- Covers a small quadcopter's electronics and holds its camera.
- Datum: craft's centre on the floor; y to the nose.
- Posts: tops at z 17.3, at (±18.38, 0) and (0, -18.38); 1.4 mm screws, 4 mm heads.
- Propeller guards reach z 20.5; board plugs reach z 22.
- Camera: 1.45 g, body 14 x 11 x 4 mm starting 8 mm behind the lens front; lens ring 11.2 mm. Lens front at (0, 18.5, 31), looking 30 degrees up. A sprung mount presses it upward, held by two 1.4 mm screws from below at (±8.6, 2.6, 27.5). The mount's two side lugs reach out to x ±9.8 and up to z 24.2, with their backs at y 8.5.
- Antenna: 2.2 mm sleeve, leaving rearward 30 degrees up through (0, -13.9, 27.7).
- Clip-on trim: a front brow with hooks at (±6.2, 11.5), catching at z 34.3, and four 1.1 mm pegs at (±3.1, 13) and (±6.4, 8.9); a rear wing with two hooks back to back about (0, 0.3), catching at z 32.3.
- Must survive 2 m falls, lens first.
- 50,000 a year.

A light shell that must take knocks suits impact-copolymer PP, injection moulded with a 0.8 mm wall. The core forms the room inside. One slide leaves the lens opening and another the rear tube.

The skirt ends at z 21, 0.5 mm above the guards. Three feet, 0.8 mm thick, drop from it to the posts. Two cheeks brace the rear foot; the side feet hang on slender arms, which are the weaker spots.

Two ribs inside take the camera's top and claw 1 mm down behind its body, so a blow on the lens goes into the shell. Two more ribs back up the mount. The lens opening, about 11.7 x 12.4 mm, clears the lens ring. Bosses take the mount's screws.

The rear tube, 9.8 mm in bore, points 30 degrees up, and its floor is levelled so that its slide can leave. Slots with collars inside take the trim's hooks, and sockets half a wall deep take the pegs. Two hollows flank a rear spine, which has an oval opening.

CAD program (build123d, mm):

```python
"""Canopy."""

import functools
import math
from build123d import *

DIAGONAL = 80.8
ARM = DIAGONAL / 2 / math.sqrt(2)
ON_FLOOR = (Align.CENTER, Align.CENTER, Align.MIN)
POST_SQUARE = 26.0  # whoop board pattern, 26 x 26, turned 45 degrees
POST_AT = POST_SQUARE / math.sqrt(2)
POST_PILOT = 1.1
BAR_TOP = 13.9
RIB_DRAFT = 0.6
BOARD_T = 1.0
DAMPER_FLANGE = 1.2
BOARD_LOW = BAR_TOP + DAMPER_FLANGE
BOARD_TOP = BOARD_LOW + BOARD_T
POST_TOP = BOARD_TOP + DAMPER_FLANGE
WALL, SKIRT_Z, FOOT_D, FOOT_T, FOOT_HOLE = 0.8, 21.0, 6.3, 0.8, 1.6
CANOPY_LOW, CANOPY_HIGH = 16.5, 37.5
LOW_PLAN = [(0, 18.1), (4.2, 18.0), (6.9, 17.4), (8.9, 15.7), (10.9, 13.2), (12.8, 8.2), (13.3, 4.5), (12.9, 1.0), (11.7, -3.0), (9.3, -8.5), (6.9, -12.6), (4.2, -15.2), (0, -16.1)]
HIGH_PLAN = [(0, 15.0), (3.3, 14.8), (5.4, 14.1), (7.1, 12.8), (8.3, 10.9), (8.9, 7.5), (8.9, 4.0), (8.8, 0.8), (8.4, -2.4), (7.0, -5.5), (5.3, -7.4), (3.1, -8.0), (0, -8.1)]
ROOF_Z, ROOF_R, ROOF_SLOPE, ROOF_EDGE = 34.9, 40.0, 7.5, 0.9
RIDGE_H, RIDGE_W, RIDGE_FALL, RIDGE_TO = 0.4, 8.0, 10, 13.0  # the crease along the roof, which fades out under the brow
DIMPLE = [(FOOT_D / 2 - 0.15, POST_TOP), (3.3, POST_TOP + 0.9), (7.6, SKIRT_Z)]  # the underside round each foot: radius, height
ARM_TOP = SKIRT_Z + 1.7
CUP = [(2.3, POST_TOP + FOOT_T), (2.4, POST_TOP + 2.7), (3.2, POST_TOP + 2.7), (7.3, ARM_TOP)]  # the upper side of the two side feet
CHEEK_PLAN, CHEEK_RISE = [(3.1, -POST_AT), (3.7, -14.0)], 4.6  # two cheeks tie the rear foot to the shell
ARM_PLAN = [(POST_AT + 0.4, 3.1), (12.0, 7.5), (10.5, 7.5), (10.5, -3.6), (11.3, -3.6), (15.5, 2.7), (16.2, 1.0), (POST_AT, 0)]
SPINE_W, SCOOP_FROM, SCOOP_Z, SCOOP_FALL, SCOOP_SLOPE = 9.2, -2.2, 31.5, 22, 14
OVAL_AT, OVAL_L, OVAL_W = -7.7, 4.9, 1.4
CAMERA_TILT, LENS_AT, LENS_HOLE, LENS_HOLE_Z = 30, (0, 18.5, 31.0), (11.7, 12.4), 29.3
TUBE_TILT, TUBE_AT, TUBE_MOUTH_D, TUBE_OUTER_D, TUBE_INNER_D, TUBE_L = 30, (0, -13.8, 29.0), 11.4, 12.9, 9.8, 8.0
EAR_AT = (8.6, 2.6)
EAR_Z = 27.5
BOSS_D = 2.8
EAR_PILOT_L = 5.7
CLAW_H = 1.0
BACKSTOP_X = 8.2
BACKSTOP_Y = 8.5
BROW_Z, BROW_R, BROW_SLOPE, VENT_EDGE = 39.4, 19.0, -3, 5.65
WING_FRONT = 1.8
WING_BACK = -1.15
HOOK_L = 3.0
HOOK_T = 0.85
HOOK_BARB = 0.35
HOOK_LEAN = 0.05
BROW_HOOK_Y, BROW_HOOK_Z, BROW_HOOK_W, WING_HOOK_Z, WING_HOOK_W = 11.5, 34.3, 2.8, 32.3, 4.0
BROW_FEET = [(3.1, 13.0), (6.4, 8.9)]
BROW_SOCKET_D = 1.3
CAMERA_BODY = (14.0, 11.0, 4.0)
CAMERA_BODY_FRONT = -8.0
LENS_PLANE = Plane(LENS_AT, (-1, 0, 0), (0, math.cos(math.radians(CAMERA_TILT)), math.sin(math.radians(CAMERA_TILT))))
TUBE_PLANE = Plane(TUBE_AT, (1, 0, 0), (0, -math.cos(math.radians(TUBE_TILT)), math.sin(math.radians(TUBE_TILT))))
FEET = [(POST_AT, 0), (-POST_AT, 0), (0, -POST_AT)]
BROW_HOOKS = [Location((VENT_EDGE, BROW_HOOK_Y, BROW_HOOK_Z), 180), Location((-VENT_EDGE, BROW_HOOK_Y, BROW_HOOK_Z))]
WING_HOOKS = [Location((0, WING_FRONT, WING_HOOK_Z), 90), Location((0, WING_BACK, WING_HOOK_Z), -90)]


def both(x, y):
    return [(x, y), (-x, y)]


def mirrored(half):
    """A closed outline from its right half."""
    return half + [(-x, y) for x, y in half[::-1] if x]


def turned(points):
    """A body of revolution about z from (radius, height) corners."""
    with BuildPart() as body:
        with BuildSketch(Plane.XZ):
            Polygon(*points, align=None)
        revolve(axis=Axis.Z)
    return body.part


def rib(outline, width, top, corner=0.0, draft=RIB_DRAFT):
    """A rib in the plane XZ, so wide at the height top, and drafted downward."""
    low = min(z for _, z in outline) - 1
    lean = math.tan(math.radians(draft))
    with BuildPart() as web:
        with BuildSketch(Plane.XZ) as side:
            Polygon(*outline, align=None)
            if corner:
                fillet(side.vertices().filter_by(lambda v: v.Y < low + 6), corner)
        extrude(amount=width, both=True)
        with BuildSketch(Plane.YZ):
            Polygon(*mirrored([(width / 2 - lean * (top - low), low), (width / 2 + lean, top + 1)]), align=None)
        extrude(amount=2 * ARM, both=True, mode=Mode.INTERSECT)
    return web.part


def vault(height, radius, slope, lift=0.0, at=0.0):
    """All that lies under a barrel roof with its crown at this height over y = at, rising to the nose by slope."""
    way = Vector(0, math.cos(math.radians(slope)), math.sin(math.radians(slope)))
    with BuildPart() as roof:
        with BuildSketch(Plane((0, at, height), (1, 0, 0), -way)):
            with BuildLine():
                arc = CenterArc((0, -radius), radius + lift, 40, 100)
                Polyline(arc @ 0, ((arc @ 0).X, -height), ((arc @ 1).X, -height), arc @ 1)
            make_face()
        extrude(amount=40, both=True)
    return roof.part


@functools.cache
def hull(inset):
    """The canopy's body, or with inset the room in it."""
    with BuildPart() as body:
        for share, lean in ((0, 0), (0.5, 0.33), (1, 1)):
            plan = mirrored([(a + (c - a) * lean, b + (d - b) * lean) for (a, b), (c, d) in zip(LOW_PLAN, HIGH_PLAN)])
            across = [(Vector(plan[k - 1]) - Vector(plan[(k + 1) % len(plan)])).normalized() for k in range(len(plan))]
            points = [Vector(p) + Vector(-t.Y, t.X) * inset * (1 + 0.1 * share) for p, t in zip(plan, across)]
            with BuildSketch(Plane.XY.offset(CANOPY_LOW + share * (CANOPY_HIGH - CANOPY_LOW))):
                add(Face(Wire([Edge.make_spline(points, periodic=True, parameters=list(range(len(points) + 1)))])))
        loft()
        add(vault(ROOF_Z, ROOF_R, ROOF_SLOPE, -inset), mode=Mode.INTERSECT)
        if not inset:
            fillet(body.faces().sort_by(Axis.Z)[-1].edges(), ROOF_EDGE)
        add(scoops(inset), mode=Mode.SUBTRACT)
    return body.part


def scoops(inset):
    """The two hollows beside the spine."""
    x, z = SPINE_W / 2 - inset, SCOOP_Z - inset * 0.9
    with BuildPart() as scoop:
        with BuildSketch(Plane.XZ.offset(-SCOOP_FROM - inset * 1.05)) as section:
            Polygon((x + 0.15, z), (x + 12, z - 12 * math.tan(math.radians(SCOOP_FALL))), (x + 12, z + 10), (x - 0.6, z + 10), align=None)
            fillet(section.vertices().sort_by_distance((x, z, 0))[0], 0.6 + inset)
        extrude(amount=20, dir=(0, -math.cos(math.radians(SCOOP_SLOPE)), -math.sin(math.radians(SCOOP_SLOPE))))
        split(bisect_by=Plane((0, SCOOP_FROM + inset * 1.05, SCOOP_Z + 4), z_dir=(0, -1, 0.06)))
    return [scoop.part, scoop.part.mirror(Plane.YZ)]


def bowl(profile):
    """All that lies over a profile round a foot."""
    return turned([(0, profile[0][1]), *profile, (12, profile[-1][1]), (12, EAR_Z), (0, EAR_Z)])


@functools.cache
def under_skirt():
    """All that lies under the canopy's lower edge."""
    with BuildPart() as ground:
        Box(70, 70, SKIRT_Z, align=ON_FLOOR)
        with Locations(*FEET):
            add(bowl(DIMPLE), mode=Mode.SUBTRACT)
    return ground.part


def on_camera(up, along):
    """(y, z) of a point in the camera's middle plane."""
    point = LENS_PLANE.from_local_coords((0, up, along))
    return point.Y, point.Z


def tube():
    return turned([(0, 0), (TUBE_MOUTH_D / 2, 0), (TUBE_OUTER_D / 2, -1.8), (TUBE_OUTER_D / 2 + 0.1, -TUBE_L), (0, -TUBE_L)]).moved(TUBE_PLANE.location)


def mouth(grow=0.0):
    """The tube's mouth carried level into the canopy; it gives the bore a floor that a level slide can leave."""
    with BuildPart() as way:
        with BuildSketch(Plane.XZ.offset(20)):
            with Locations((0, TUBE_AT[2])):
                Ellipse(TUBE_INNER_D / 2 + 0.1 + grow, TUBE_INNER_D / 2 * math.cos(math.radians(TUBE_TILT)) + 0.1 + grow)
        with BuildSketch(Plane.XZ.offset(4)):
            with Locations((0, TUBE_AT[2])):
                Ellipse(TUBE_INNER_D / 2 - 0.2 + grow, TUBE_INNER_D / 2 * math.cos(math.radians(TUBE_TILT)) - 0.2 + grow)
        loft()
    return way.part


def tube_bore():
    with BuildPart() as bore:
        add(turned([(0, 1), (TUBE_INNER_D / 2 + 0.1, 1), (TUBE_INNER_D / 2 - 0.1, -TUBE_L), (0, -TUBE_L)]).moved(TUBE_PLANE.location))
        add(mouth(), mode=Mode.INTERSECT)
    return bore.part


def lens_bore(out=22.0):
    with BuildPart() as bore:
        for y in (12.0, out):
            with BuildSketch(Plane.XZ.offset(-y)):
                with Locations((0, LENS_HOLE_Z)):
                    Ellipse(LENS_HOLE[0] / 2 + (y - 16) / 60, LENS_HOLE[1] / 2 + (y - 16) / 60)
        loft()
    return bore.part


def hook_slots(wall=0.0):
    """The roof's slots for the trim's hooks, with room for them to spring back; with wall, the collars that the barbs catch under."""
    with BuildPart() as slots:
        for places, width, room in ((BROW_HOOKS, BROW_HOOK_W, HOOK_T + HOOK_BARB), (WING_HOOKS, WING_HOOK_W, WING_FRONT - WING_BACK)):
            with Locations(*places), Locations((HOOK_LEAN + wall, 0)):
                Box(room + 2 * wall, width + 0.1 + 2 * wall, HOOK_L + 1, align=(Align.MAX, Align.CENTER, Align.MIN))
    return slots.part


def brow_feet(d):
    """The brow's four feet, or their sockets in the roof: half a wall deep, they take side knocks off the hooks."""
    with BuildPart() as feet:
        with BuildSketch(Plane.XY.offset(SKIRT_Z)), Locations(*mirrored(BROW_FEET)):
            Circle(d / 2)
        extrude(amount=20)
        add(vault(BROW_Z, BROW_R, BROW_SLOPE, -WALL / 2), mode=Mode.INTERSECT)
        add(vault(ROOF_Z, ROOF_R, ROOF_SLOPE, -WALL / 2), mode=Mode.SUBTRACT)
    return feet.part


@functools.cache
def canopy_room():
    """The inside of the canopy, less the bosses and ribs that hang in it."""
    top, front = CAMERA_BODY[1] / 2, CAMERA_BODY_FRONT
    back, brim = on_camera(top, front - CAMERA_BODY[2]), on_camera(top - 1.5, front)
    stop = [(back[0] - 1.8, back[1] - CLAW_H), (back[0] - 0.15, back[1] - CLAW_H), (back[0] - 0.05, back[1]), back, on_camera(top, front), brim, (brim[0] + 0.9, brim[1])]
    with BuildPart() as tube_floor:  # the tube's wall runs on inside, and ends in a V through which the antenna rises
        with BuildSketch():
            Polygon(*mirrored([(0, -14.0), (4.2, -11.0), (8, -11.0), (8, -20)]), align=None)
        extrude(amount=CANOPY_HIGH)
        add(mouth(WALL), mode=Mode.INTERSECT)
    with BuildPart() as room:
        add(hull(WALL))
        add(tube_floor.part, mode=Mode.SUBTRACT)
        with BuildSketch(Plane.XY.offset(EAR_Z)):
            with Locations(*both(*EAR_AT)):
                Circle(BOSS_D / 2)
            with Locations(*both(EAR_AT[0] + 2, EAR_AT[1])):
                Rectangle(4, WALL)
        extrude(amount=9, taper=-0.7, mode=Mode.SUBTRACT)
        add(hook_slots(WALL), mode=Mode.SUBTRACT)
        with Locations(*both(5.3, 0)):  # two ribs that take the camera's top, and claw over both its edges
            add(rib([*stop, (stop[-1][0] + 0.2, CANOPY_HIGH), (stop[0][0] - 0.2, CANOPY_HIGH)], 0.9, CANOPY_HIGH).rotate(Axis.Z, 90), mode=Mode.SUBTRACT)
        with BuildSketch(Plane.XY.offset(SKIRT_Z)):  # two more stand behind the mount's lugs
            with Locations(*both(BACKSTOP_X + 2.5, BACKSTOP_Y - 0.1 - WALL / 2)):
                Rectangle(5, WALL)
        extrude(amount=CANOPY_HIGH - SKIRT_Z, taper=-RIB_DRAFT, mode=Mode.SUBTRACT)
    return room.part


@functools.cache
def make_canopy():
    with BuildPart() as arms:
        with BuildSketch(Plane.XY.offset(POST_TOP)):
            Polygon(*ARM_PLAN, align=None)
            with Locations((POST_AT, 0)):
                Circle(FOOT_D / 2)
        extrude(amount=ARM_TOP - POST_TOP)
        with Locations((POST_AT, 0)):
            add(bowl(CUP), mode=Mode.SUBTRACT)
        mirror(about=Plane.YZ)
    with BuildPart() as rear_foot:
        with BuildSketch(Plane.XY.offset(POST_TOP)):
            Polygon(*mirrored(CHEEK_PLAN), align=None)
        extrude(amount=FOOT_T + CHEEK_RISE)
        split(bisect_by=Plane((0, -POST_AT, POST_TOP + FOOT_T), z_dir=(0, CHEEK_RISE, -POST_AT - CHEEK_PLAN[1][1])))
        with Locations((0, -POST_AT, POST_TOP)):
            Cone(CUP[0][0], CUP[1][0], 2 * CHEEK_RISE, align=ON_FLOOR, mode=Mode.SUBTRACT)
            Cylinder(FOOT_D / 2, FOOT_T, align=ON_FLOOR)
    with BuildPart() as ridge:
        start, rise = WING_FRONT + 0.2, math.tan(math.radians(ROOF_SLOPE))
        with BuildSketch(Plane.XZ.offset(-start)):
            with Locations((0, ROOF_Z + start * rise + RIDGE_H)):
                Polygon(*mirrored([(0, 0), (RIDGE_W / 2, -RIDGE_W / 2 * math.tan(math.radians(RIDGE_FALL)))]), align=None)
        extrude(amount=RIDGE_TO - start, dir=(0, 1, rise - 1.1 * RIDGE_H / (RIDGE_TO - start)))
    with BuildPart() as canopy:
        add(hull(0))
        add([arms.part, rear_foot.part, ridge.part])
        add(tube())
        add(canopy_room(), mode=Mode.SUBTRACT)
        add(under_skirt(), mode=Mode.SUBTRACT)
        add([tube_bore(), lens_bore(), hook_slots(), brow_feet(BROW_SOCKET_D)], mode=Mode.SUBTRACT)
        with BuildSketch(Plane.XY.offset(SCOOP_Z)):
            with Locations((0, OVAL_AT)):
                SlotOverall(OVAL_L, OVAL_W)
        extrude(amount=6, mode=Mode.SUBTRACT)
        with Locations(*[(x, y, EAR_Z) for x, y in both(*EAR_AT)]):
            Cylinder(POST_PILOT / 2, EAR_PILOT_L, align=ON_FLOOR, mode=Mode.SUBTRACT)
        with Locations(*[(x, y, POST_TOP) for x, y in FEET]):
            Cylinder(FOOT_HOLE / 2, FOOT_T, align=ON_FLOOR, mode=Mode.SUBTRACT)
    return canopy.part


result = make_canopy()
```
